A housekeeping cart needs 9,000 identical decks a year, each able to serve as its wheeled centre base, its shelf or its top, under 400 N spread evenly with at most 5 mm of sag at first. Measured from the centre of the underside, 525 mm wide neighbours meet it at y = ±435, each drawn up by two M8 bolts at x = ±131, z = 25, on 40 mm square washers and with up to 1,300 N a bolt; 50 mm thick frames stand flush with these ends on z = 75 and also meet the underside, each entering with two tapered tenons 46 thick and 36 long at x = ±182, one 51.7 wide to locate it and one 49.6 wide to leave room for shrinkage, held by 4.8 mm screws driven from inside the deck, 21 mm from the face. As the base it also takes four 25 mm steel castor tubes, 66 mm deep from below, at x = ±235.5, y = ±408; as the top it has its four upper sockets closed by caps, held by the same screws. It is wiped daily with disinfectant.

One shape must do three jobs, so both faces get tapered sockets, and every deck carries the castor bosses. Injection-moulded polypropylene stands most disinfectants and allows all this in one piece.

The deck is 3 mm thick and lies 6 mm below a rim that keeps goods on. Ribs 40 mm deep and two 62 mm beams stiffen it; I estimate 3.3 mm of sag, to be tested. Cross ribs stop short behind each tenon screw and leave 250 mm free for the driver.

Each bolt washer sits between a full-depth rib and a socket wall, about 42 mm apart, so it can't turn. The ribs there taper into the deck ribs over about 140 mm, because the bolt pull would concentrate at a sudden step. The castor bores grip the tube on four straight lands with 0.1 mm interference, and ribs box each boss in against side knocks. Slides form the holes in the ends.

The part in FreeCAD (millimetres):

```python
"""Tray."""

import FreeCAD as App
import Part
from FreeCAD import Vector
from math import copysign, radians, tan

WIDTH = 525
BAY = 870
DECK = 75
FRAME_T = 50
WALL = 3
DRAFT = 0.5
SLOPE = tan(radians(DRAFT))
STRIP, RIM, RECESS, MARK = 1, 4.5, 6, 0.6
SEAT_X = 131
PAD_W, PAD_L, MARK_X, GATE_D, SPRUE_DRILL = 44, 32, 208, 20, 7
DECK_RIB = 2.2
RIB_H = 40
BEAM = 2.6
BEAM_H = 62
RIB_PITCH = 103
RUN_OUT = 150
CASTOR_IN, CASTOR_BOSS, CASTOR_BOX, TIE, LAND = 27, 34, 50, 4, 12
TUBE_D = 25
TUBE_GRIP = 0.1
TENON_X = 182
TENON_W = 52
SCREW_AT = 21
SLOT_W = 7
SLOT_H = 5.2
DRIVER = 250
SOCKET_T = FRAME_T + 4
BOLT_Z = 25
BOLT_HOLE = 9
PLATE = 40
PLATE_RIB = (PLATE + WALL + 1) / 2
SIDES = (-1, 1)
X_AXIS, Z_AXIS = Vector(1, 0, 0), Vector(0, 0, 1)
ENDS = (App.Placement(), App.Placement(Vector(), App.Rotation(Z_AXIS, 180)))
FORWARD = App.Rotation(X_AXIS, 90)


def grid(x, y):
    return [(i * x, j * y) for i in SIDES for j in SIDES]


def wedge(w, l, h, dx, dy):
    """A block on z = 0 whose sides lean in by dx and dy at the top."""
    solid = Part.makeWedge(
        -w / 2, 0, -l / 2, dy - l / 2, dx - w / 2, w / 2, h, l / 2, l / 2 - dy, w / 2 - dx
    )
    return solid.rotated(Vector(), X_AXIS, 90)


def spread(solid, z0, z1, at):
    """Copies of a solid that stands on z0 and points to z1, at each place."""
    if z1 < z0:
        solid = solid.rotated(Vector(), X_AXIS, 180)
    return [solid.translated(Vector(x, y, z0)) for x, y in at]


def pad(w, l, z0, z1, at=((0, 0),), draft=DRAFT, r=0):
    """Extrudes a rectangle from z0 to z1, narrowing by the draft, at each place."""
    h = abs(z1 - z0)
    inset = h * tan(radians(draft))
    if r:
        x, y = w / 2 - r, l / 2 - r
        corner = Part.makeCone(r, r - inset, h, Vector(), Z_AXIS, 90)
        parts = [wedge(2 * x, l, h, 0, inset)]
        for turn, i, j in ((0, 1, 1), (90, -1, 1), (180, -1, -1), (270, 1, -1)):
            parts.append(corner.rotated(Vector(), Z_AXIS, turn).translated(Vector(i * x, j * y, 0)))
        solid = wedge(w, 2 * y, h, inset, 0).fuse(parts).removeSplitter()
    else:
        solid = wedge(w, l, h, inset, inset)
    return spread(solid, z0, z1, at)


def disc(d, z0, z1, at=((0, 0),), draft=DRAFT):
    """Extrudes a circle from z0 to z1, narrowing by the draft, at each place."""
    h = abs(z1 - z0)
    return spread(Part.makeCone(d / 2, d / 2 - h * tan(radians(draft)), h), z0, z1, at)


def placed(shape, places):
    copies = []
    for place in places:
        copy = shape.copy()
        copy.Placement = place * copy.Placement
        copies.append(copy)
    return copies


def bore(d, depth, places):
    return placed(Part.makeCylinder(d / 2, depth, Vector(0, 0, -depth)), places)


def on_ends(length, x, z):
    """Places on a deck's end faces, z outward."""
    return [end * App.Placement(Vector(s * x, -length / 2, z), FORWARD) for end in ENDS for s in SIDES]


def skirt(length, roof, strips):
    """A deck's shell, open below, with raised strips (y, length) on its sides."""

    def block(y, run, half):
        solid = wedge(2 * half, run, DECK, DECK * SLOPE, 0)
        edges = [e for e in solid.Edges if e.BoundBox.ZMin > DECK - 1 and e.BoundBox.YLength > 1]
        return solid.makeFillet(2, edges).translated(Vector(0, y, 0))

    # The strips at the corners make up the ends
    body = block(0, length - FRAME_T, WIDTH / 2 - STRIP)
    body = body.fuse([block(y, run, WIDTH / 2) for y, run in strips]).removeSplitter()
    edges = [
        e
        for e in body.Edges
        if abs(abs(e.CenterOfMass.y) - length / 2) < 0.01 and e.CenterOfMass.z > 1
    ]
    body = body.makeFillet(1.5, edges)
    return body.cut(pad(WIDTH - 2 * (STRIP + WALL), length - 2 * WALL, 0, roof, r=2))


def corner_strips(length):
    return [(s * (length - FRAME_T) / 2, FRAME_T) for s in SIDES]


def socket_places(length):
    return grid(TENON_X, length / 2 - (FRAME_T + WALL + 0.8) / 2)


def sockets(length, roof, low):  # four tapered sockets for the frames' tenons
    places = grid(TENON_X, length / 2 - (SOCKET_T + WALL) / 2 + 0.5)
    return pad(TENON_W + 2 * WALL + 1, SOCKET_T - WALL + 1, roof, low, places)


def mortise(length, mouth, end):
    return pad(TENON_W, FRAME_T - WALL + 0.2, mouth, end, socket_places(length))


def screw_slot(z0, z1):
    slot = Part.makeBox(SLOT_W, SLOT_H, z1 - z0, Vector(-SLOT_W / 2, -SLOT_H / 2, z0))
    return slot.makeFillet(SLOT_H / 2 - 0.1, [e for e in slot.Edges if e.BoundBox.ZLength > 1])


def cross_holes(length, z):  # screw slots in the sockets' inner walls; their core pins come through the end wall
    places = on_ends(length, TENON_X, z)
    return bore(BOLT_HOLE, 2 * WALL, places) + placed(screw_slot(-SOCKET_T - 2, 1 - FRAME_T), places)


def bolt_seats(length, roof):  # each plate washer lies between a full-depth rib and a socket's wall
    return pad(WALL, SOCKET_T, roof, 0, grid(SEAT_X - PLATE_RIB, (length - SOCKET_T) / 2 - 1))


def run_out(roof):  # tapers a full-depth rib into a deck rib, along y from the deck's end
    tip = FRAME_T + RUN_OUT
    corners = [(SOCKET_T + 1, 0), (tip, 0), (tip, roof - RIB_H + 1), (SOCKET_T + 1, 0)]
    below = Part.Face(Part.makePolygon([Vector(-BEAM, y, z) for y, z in corners]))
    below = below.extrude(Vector(2 * BEAM, 0, 0))
    return pad(BEAM, RUN_OUT, roof, 0, [(0, tip - RUN_OUT / 2)])[0].cut(below)


def underside(length, roof, pitch, count, castors):  # ribs and castor sockets
    inner = TENON_X - (TENON_W + WALL) / 2
    beam = WIDTH / 2 - CASTOR_IN - CASTOR_BOX / 2
    side = WIDTH / 2 - STRIP - WALL / 2
    rows = [pitch * (i - count // 2) for i in range(count)]
    ribs = [(x, 0) for x in (-inner, PLATE_RIB - SEAT_X, 0, SEAT_X - PLATE_RIB, inner)]
    solids = pad(DECK_RIB, length - WALL, roof, roof - RIB_H, ribs)
    solids += pad(BEAM, length - WALL, roof, roof - BEAM_H, [(s * beam, 0) for s in SIDES])
    # The ribs beside the module bolts carry the chassis over the foot of a ramp
    places = [
        end * App.Placement(Vector(s * x, -length / 2, 0), App.Rotation())
        for end in ENDS
        for s in SIDES
        for x in (SEAT_X - PLATE_RIB, inner)
    ]
    solids += placed(run_out(roof), places)
    # The cross ribs leave a channel open behind each screw, for the driver
    solids += pad(2 * inner, DECK_RIB, roof, roof - RIB_H, [(0, y) for y in rows])
    outer = [(s * (side + beam) / 2, y) for s in SIDES for y in rows]
    solids += pad(side - beam, DECK_RIB, roof, roof - RIB_H, outer)
    middle = [
        (s * (beam + inner) / 2, y)
        for y in rows
        if abs(y) < length / 2 - SOCKET_T - DRIVER
        for s in SIDES
    ]
    solids += pad(beam - inner + 1, DECK_RIB, roof, roof - RIB_H, middle)
    # Each boss is tied four ways into a box that two walls close with the skirt's corner
    solids += disc(CASTOR_BOSS, roof, 0, castors)
    for w, l in ((CASTOR_BOX, TIE), (TIE, CASTOR_BOX)):
        solids += pad(w, l, roof, 0, castors)
    walls = [(x, y - copysign(CASTOR_BOX / 2, y)) for x, y in castors]
    solids += pad(CASTOR_BOX, TIE, roof, 0, walls)
    walls = [(x - copysign(CASTOR_BOX / 2, x), y - copysign(1, y)) for x, y in castors]
    solids += pad(TIE, CASTOR_BOX + WALL, roof, 0, walls)
    return solids


def castor_bores(roof, castors):
    hollow = disc(TUBE_D + 1.4, 0, roof)[0]
    lands = []
    for w, l in ((TUBE_D + 3, LAND), (LAND, TUBE_D + 3)):  # the bore is drafted between four straight lands that grip the steel socket
        lands += pad(w, l, roof, 0)
    # Turned so that the cylinder's seam falls between the lands
    grip = Part.makeCylinder((TUBE_D - TUBE_GRIP) / 2, roof).rotated(Vector(), Z_AXIS, 45)
    hollow = grip.fuse(hollow.cut(lands).Solids).removeSplitter()
    return spread(hollow.Solids[0], 0, roof, castors)


def castor_places(length):
    return grid(WIDTH / 2 - CASTOR_IN, length / 2 - CASTOR_IN)


TRAY_PADS = grid(SEAT_X, (BAY - PAD_L) / 2 - 2)

floor = DECK - RECESS
roof = floor - WALL
tray = skirt(BAY, roof, corner_strips(BAY) + [(0, FRAME_T)])
tray = tray.cut(pad(WIDTH - 2 * RIM, BAY - 2 * RIM, DECK, floor, draft=5, r=2))
tray = tray.fuse(
    pad(PAD_W, PAD_L, floor, DECK, TRAY_PADS, 5, 2)
    + pad(TENON_W, PAD_W, floor, floor + MARK, [(s * MARK_X, 0) for s in SIDES], 5, 2)
    + disc(GATE_D, floor, floor + MARK, draft=5)
)
hollows = pad(
    PAD_W - 2 * WALL,
    PAD_L - WALL - 2,
    roof,
    DECK - WALL,
    grid(SEAT_X, (BAY - PAD_L) / 2 - 1.2),
    2,
    1,
)
# the sprue is drilled off
drill_h = 0.3 * SPRUE_DRILL
drill = Part.makeCone(0, SPRUE_DRILL / 2, drill_h, Vector(0, 0, floor + MARK - drill_h))
tray = tray.cut(hollows + [drill])

solids = pad(STRIP + WALL, FRAME_T, 0, -WALL, [(s * (WIDTH - STRIP - WALL) / 2, 0) for s in SIDES], 5)
solids += underside(BAY, roof, RIB_PITCH, 7, castor_places(BAY))
solids += sockets(BAY, roof, 0)
solids += bolt_seats(BAY, roof)
tray = tray.fuse(solids)

holes = castor_bores(roof, castor_places(BAY))
for mouth in (DECK, 0):
    holes += mortise(BAY, mouth, DECK / 2)
for z in (SCREW_AT, DECK - SCREW_AT):
    holes += cross_holes(BAY, z)
marks = [end * App.Placement(Vector(0, -BAY / 2, DECK / 2), FORWARD) for end in ENDS]
holes += bore(2 * BOLT_HOLE, 0.5, marks)  # clears the sprue mark of a taller frame that stands against each end of the shelf
holes += bore(BOLT_HOLE, 2 * WALL, on_ends(BAY, SEAT_X, BOLT_Z))

result = tray.cut(holes).removeSplitter()
Part.show(result)
```
